- Job: close the contact drum of one switch pole, form its second bearing, and turn the next pole's rotor.
- Datum: rotor axis, and the drum's mid-plane.
- Drum: 34 mm across, open at +4.48 mm, where this part closes it. It offers two 8.4 mm holes, opposite each other 10.8 mm from the axis, and a slot 1.8 mm wide between them, all 9 mm deep. The slot runs between two live contact pockets only 5.2 mm apart.
- Two leaf springs press on the inner face, up to 60 N each, 10.5 mm from the axis, at right angles to the holes. They are 5 mm wide, and must not slide inward, or their tabs leave the notches in the drum.
- Bearing: bore of 26.2 to 26.4 mm, from +6.5 to +15 mm.
- The next rotor enters from +15 mm with a spline 4 mm long: root radius 8.5 mm, eight teeth 3.4 mm wide to radius 10.3 mm, one of them 4.8 mm wide. Seen from the +15 mm end, the line through the drum's two holes lies 45° anticlockwise from the wide tooth.
- Passes up to 5 Nm if the next pole's contacts weld. 690 V, with arcs nearby.
- 60,000 a year.

I weld the lid on, and the weld has to hold it down against the springs, 2 x 60 = 120 N. It also takes the torque first, because the dowels have 0.05 mm of play all round in their holes: 5,000 / 16 = 313 N of shear near the rim. If it gives, two dowels carry the torque: 5,000 / (2 x 10.8) = 231 N each. They are hollow, 8.3 mm outside with 1.3 mm walls, so the shear is 231 / 28.6 = 8 MPa and there is no thick plastic to sink.

The ultrasonic weld needs ridges to melt, and a flat welding face would offer none. So four stand on it, 0.5 mm high and 1 mm wide, in 60° arcs 16 mm from the axis, one outside each dowel and each spring. Welded 1 mm wide, their 67 mm see 313 / 67 = 4.7 MPa of shear and 120 / 67 = 1.8 MPa of pull.

A flat seam would leave just 5.2 mm of surface between the two live pockets. The 1.5 mm tongue reaches 5 mm into the drum and makes that path go down one side and up the other, about 10 mm longer.

The disc is 1.82 mm thick. On it stands a 26 mm journal, 8.7 mm long, which ends flush with the pole at +15 mm. The spline slots have 0.08 mm of play on each flank. They run the journal's whole length, deeper than the 4 mm spline needs, so the wall round them stays fairly even.

The part is moulded in flame-retardant glass-filled polyamide, with draft running both ways from the welding face.

CAD program (FreeCAD, mm):

```python
"""Rotor socket."""

from math import cos, radians, sin, tan

import FreeCAD as App
import Part
from FreeCAD import Vector

DRAFT = 0.6
PITCH = 23.5
JOURNAL_R = 13
TONGUE = 1.3
KNIFE_Z = 8.5
BLADE = 1.52
BLADE_PEG = 1.3
LEAF = 0.46
LEAF_X = 10.5
LEAF_WIDTH = 5
LEAF_RISE = 1.2
POCKET = BLADE_PEG + BLADE + LEAF_RISE + LEAF
ROTOR_R, ROTOR_HALF, ROTOR_TURN = 17, 6.3, 45
BRIDGE_ANGLES = (90 + ROTOR_TURN, 270 + ROTOR_TURN)  # on, one bridge joins the upper contacts and one the lower
SPLINE_ROOT = 8.5
SPLINE_TIP = 10.3
SPLINE_WIDTH = 3.4
MASTER_WIDTH = 4.8
DOWEL_R = 4.15
DOWEL_LENGTH = 5
BARRIER = 1.5
RIDGE_R, RIDGE, RIDGE_ARC = 16, 0.5, 60  # a ridge is as high as half its width


def drafted_disc(radius, amount, place, angle=DRAFT):
    """A disc extruded from place along Z, narrowing by the mould's draft; a negative angle widens it."""
    height = abs(amount)
    end_radius = radius - height * tan(radians(angle))
    return Part.makeCone(radius, end_radius, height, place, Vector(0, 0, amount))


def drafted_bar(length, width, depth, place):
    """A rectangle centred on place and extruded down, narrowing by the mould's draft."""
    x, y = length / 2, width / 2
    inset = depth * tan(radians(DRAFT))
    wedge = Part.makeWedge(-x, 0, -y, -y + inset, -x + inset, x, depth, y, y - inset, x - inset)
    return wedge.rotated(Vector(0, 0, 0), Vector(1, 0, 0), -90).translated(place)


def polar(radius, angle, z):
    return Vector(radius * cos(radians(angle)), radius * sin(radians(angle)), z)


def spline(play, z, depth):
    """Eight teeth; one is wider, so that a pole couples in one position only."""
    root = drafted_disc(SPLINE_ROOT + play, -depth, Vector(0, 0, z))
    teeth = []
    for i in range(8):
        width = SPLINE_WIDTH if i else MASTER_WIDTH
        tooth = drafted_bar(SPLINE_TIP - 4 + 2 * play, width + 2 * play, depth, Vector(SPLINE_TIP / 2 + 2, 0, z))
        teeth.append(tooth.rotated(Vector(0, 0, 0), Vector(0, 0, 1), i * 45))
    return root.multiFuse(teeth).removeSplitter()


ROTOR_CORES = [polar(10.8, angle + 90, POCKET) for angle in BRIDGE_ANGLES]


def leaf_studs():
    # they keep the leaf springs' tabs in their notches
    places = [polar(LEAF_X - LEAF_WIDTH / 2 - 1.4, angle, POCKET) for angle in BRIDGE_ANGLES]
    return [drafted_disc(1.3, -LEAF_RISE, place, angle=20) for place in places]


def weld_ridges():
    """Arcs outside the dowels and the springs, which the ultrasonic weld melts onto the drum."""
    corners = [(-RIDGE, 0), (RIDGE, 0), (0, -RIDGE), (-RIDGE, 0)]
    section = Part.Face(Part.makePolygon([Vector(RIDGE_R + x, 0, POCKET + z) for x, z in corners]))
    ridge = section.revolve(Vector(0, 0, 0), Vector(0, 0, 1), RIDGE_ARC)
    start = BRIDGE_ANGLES[0] - RIDGE_ARC / 2
    return [ridge.rotated(Vector(0, 0, 0), Vector(0, 0, 1), start + i * 90) for i in range(4)]


rotor = drafted_disc(ROTOR_R, ROTOR_HALF - POCKET, Vector(0, 0, POCKET))
length = PITCH - KNIFE_Z - ROTOR_HALF
rotor = rotor.fuse(drafted_disc(JOURNAL_R, length, Vector(0, 0, ROTOR_HALF)))
rotor = rotor.cut(spline(0.08, ROTOR_HALF + length, length))

# hollow dowels carry the torque if the weld gives, and a tongue parts the two bridges
tongue = drafted_bar(BARRIER, ROTOR_R, DOWEL_LENGTH, Vector(0, 0, POCKET))
tongue = tongue.rotated(Vector(0, 0, 0), Vector(0, 0, 1), BRIDGE_ANGLES[0])
dowels = tongue.multiFuse([drafted_disc(DOWEL_R, -DOWEL_LENGTH, core) for core in ROTOR_CORES])
for core in ROTOR_CORES:
    dowels = dowels.cut(drafted_disc(DOWEL_R - TONGUE, -DOWEL_LENGTH, core, angle=-DRAFT))

result = rotor.multiFuse([dowels] + leaf_studs() + weld_ridges()).removeSplitter()
Part.show(result)
```
